When a microscope scanner's bracket is slid against its actuator, the clearance of the bolts leaves its height undefined, and this part has to fix it before they are tightened. It enters from outside through the bracket, which is 7 mm thick there and tapped M9 × 0.75 right through, and locates in a Ø3 hole, 2.8 mm deep, in the actuator's face behind. It stays in place for life in room air, must not stand out from the bracket's face and is needed 300 times a year.

A threaded plug with a small pilot can go in after the two pieces have met, which a fixed spigot could not do if they slide together sideways.

The pilot is Ø2.94 and 2 mm long. In the Ø3 hole it leaves 0.06 mm of play, and it stops 0.8 mm short of the bottom, so the shoulder meets the actuator's face first. A 0.5 mm chamfer helps it find the hole.

The threaded body is 6.7 mm long, 0.3 mm less than the bracket is thick. A body of the full 7 mm ends flush only if both are exact, and with ±0.1 mm on each it can stand out by 0.2 mm. The shorter one ends 0.1 to 0.5 mm below the face. With no room for a head, two Ø1.6 holes 4.6 mm apart take a pin spanner.

It is turned from 303 bar in one chucking, pilot first, which keeps pilot and thread concentric. That matters, since any offset would shift the bracket as the plug turns. Thread lock holds it for life.

The model, in CadQuery:

```python
"""Pilot plug, M9 x 0.75. z is its axis and points out of the bracket; z = 0 is the shoulder, on the actuator's face.
The pilot, below z = 0, sets the bracket's height, which is square to this axis."""

import cadquery as cq

FAR = 25
BODY_END = 18
SPANNER_D = 1.6
SPANNER_DEEP = 2
LEAD_IN = 0.5
PLUG_D = 9
PLUG_HOLES = 2.3
PLUG_SUNK = 0.3  # below the bracket's face, so that tolerances never make it stand out
PILOT_D = 3
PILOT_L = 2
PILOT_PLAY = 0.06


r, pilot, top = PLUG_D / 2, (PILOT_D - PILOT_PLAY) / 2, FAR - BODY_END - PLUG_SUNK

result = (
    cq.Workplane("XZ")
    .polyline([(0, -PILOT_L), (pilot - LEAD_IN, -PILOT_L), (pilot, LEAD_IN - PILOT_L), (pilot, 0), (r - LEAD_IN, 0),
               (r, LEAD_IN), (r, top), (0, top)])
    .close()
    .revolve(360, (0, 0, 0), (0, 1, 0))
    .faces(">Z")
    .workplane(origin=(0, 0, top))
    .pushPoints([(PLUG_HOLES, 0), (-PLUG_HOLES, 0)])
    .hole(SPANNER_D, SPANNER_DEEP)
)
```
